Two of these carry each rolling door of a TV stand, in plain view, and link the door's face to a wheel that runs on a flat rail behind that face. Measured from the axle, the door has M6 fixings 73 and 117 mm below, and it must be possible to set it up to 1.5 mm higher; the wheel is 37 mm across and turns on a 16.5 mm long sleeve round an M8 bolt, its middle 8.5 mm behind the door's face. The cabinet's top is 34.5 mm above the axle, and the wheel has to be lifted 3 mm to get over the rail. Each takes 14 N of door weight and, when someone leans on the door, 50 N front to back at the wheel's tread, 15.5 mm below the axle; 80,000 a year.

Held from one side only, the axle would be a cantilever. I hook the strap over the wheel instead, so that the M8 bolt is held at both ends and clamps the sleeve between the legs.

It is mild steel, 25 x 3 mm. The 50 N acts 57.5 mm above the upper fixing, which gives 2.9 Nm and about 105 MPa beside the slot. A 2 mm strap would reach about 234 MPa, right at yield.

The legs stand 17 mm apart, 0.5 mm more than the sleeve, so that it still slips in after powder coating. Two bends of 7 mm inside radius start 20 mm above the axle, clear of the wheel. The hook ends 30 mm above it, which leaves 4.5 mm for the lift. The door's holes are slotted upward by 1.5 mm. At this volume a progressive die pierces, cuts and bends it.

CAD program (CadQuery, mm):

```python
"""Hanger. The axle is the z axis; the strap lies on the door at z = 0 and hooks back over the wheel."""

import cadquery as cq

STRAP_W, STRAP_L, BEND_R = 25, 167, 7
STRAP_T = 3
HOOK_H = 30  # above the axle
HOOK_GAP = 17  # between the hook's legs
STRAP_HOLES = (73, 117)  # below the axle
DOOR_LIFT = 1.5  # the holes are slotted upward under the bolts' heads, to set a door's height
M6_CLEAR = 6.6
M8_CLEAR = 8.5

tail = STRAP_L - HOOK_H - STRAP_W / 2
leg = HOOK_H - STRAP_T - BEND_R  # straight part of the hook's legs

hook = (
    cq.Workplane("YZ")
    .moveTo(0, STRAP_T)
    .lineTo(leg, STRAP_T)
    .tangentArcPoint((HOOK_H, -BEND_R), relative=False)
    .lineTo(HOOK_H, BEND_R - HOOK_GAP)
    .tangentArcPoint((leg, -HOOK_GAP - STRAP_T), relative=False)
    .lineTo(0, -HOOK_GAP - STRAP_T)
    .lineTo(0, -HOOK_GAP)
    .lineTo(leg, -HOOK_GAP)
    .tangentArcPoint((HOOK_H - STRAP_T, BEND_R - HOOK_GAP), relative=False)
    .lineTo(HOOK_H - STRAP_T, -BEND_R)
    .tangentArcPoint((leg, 0), relative=False)
    .lineTo(0, 0)
    .close()
    .extrude(STRAP_W / 2, both=True)
)
strap = (
    cq.Workplane("XY")
    .center(0, -tail / 2)
    .slot2D(tail + STRAP_W, STRAP_W, 90)
    .extrude(STRAP_T)
)
hook_end = (
    cq.Workplane("XY", origin=(0, 0, -HOOK_GAP - STRAP_T))
    .circle(STRAP_W / 2)
    .extrude(STRAP_T)
)

hanger = (
    hook.union(strap)
    .union(hook_end)
    .faces(">Z")
    .workplane(origin=(0, 0, 0))
    .hole(M8_CLEAR)
    .pushPoints([(0, DOOR_LIFT / 2 - drop) for drop in STRAP_HOLES])
    .slot2D(DOOR_LIFT + M6_CLEAR, M6_CLEAR, 90)
    .cutBlind(-STRAP_T)
)

result = hanger
```
